An air cylinder of 20 mm bore slows down at the end of its stroke when a fixed plug enters its piston and traps the air around it. The supply air passes through the plug. Measure from the seat face that the plug stands on.

- Seat: an aluminium end cover with a 5.00 mm hole, 9 mm deep, with a 0.3 mm countersink. The air way lies behind it.
- Piston: it stops 0.5 mm from the seat face. Its cushion bore is 7 mm, and 19 mm deep.
- Seal: its lip is 1.6 mm behind the piston's face, 5.4 mm across when free, and made for a 6 mm plug.
- Cushioning must start about 15 mm before the stop.
- Piston speed up to 1 m/s, at up to 8 bar.
- It must not come loose; 6,000 are needed each year.

The seal sets the outside at 6 mm. A boss 18.5 mm long reaches 18 mm into the stopped piston and leaves 1 mm at the bottom of its bore. The lip closes on it about 15 mm before the stop.

The nose tapers to 4.6 mm over 2 mm, so it enters the 5.4 mm lip without catching it. A 3 mm bore runs right through. At 1 m/s the air moves through it at 314/7.1 = 44 m/s, and about 1 mm of wall remains in the tail.

The tail is 8 mm long and 5.03 mm in diameter, a 0.03 mm press fit, with a tapered lead. The shoulder sets the depth. It is turned from C360 brass, which cuts cleanly and gives the seal a smooth, rust-free surface. It is turned in two collet set-ups and drilled from both ends.

CAD program (build123d, mm):

```python
"""Cushion boss."""

from build123d import *

BOSS_D, BOSS_L, BOSS_BORE, BOSS_SEAT_D, BOSS_TAIL_L, BOSS_PRESS = 6, 18.5, 3, 5, 8, 0.03


def outline(points, plane=Plane.XY, radius=0):
    """A closed sketch through (u, v) or (u, v, corner radius)."""
    with BuildSketch() as sketch:
        with BuildLine():
            Polyline([p[:2] for p in points], close=True)
        make_face()
        for u, v, r in [(*p, radius)[:3] for p in points]:
            if r:
                fillet(sketch.vertices().sort_by_distance((u, v, 0))[0], r)
    face = sketch.face()
    return plane * (face if face.normal_at().Z > 0 else -face)


BOSS_PROFILE = [(BOSS_SEAT_D / 2 - 0.25, -BOSS_TAIL_L), ((BOSS_SEAT_D + BOSS_PRESS) / 2, 0.8 - BOSS_TAIL_L), ((BOSS_SEAT_D + BOSS_PRESS) / 2, 0),
                (BOSS_D / 2, 0), (BOSS_D / 2, BOSS_L - 2), (BOSS_D / 2 - 0.7, BOSS_L)]

with BuildPart() as boss:
    revolve(outline([(BOSS_BORE / 2, -BOSS_TAIL_L), *BOSS_PROFILE, (BOSS_BORE / 2, BOSS_L)], Plane.XZ), Axis.Z)

result = boss.part
```
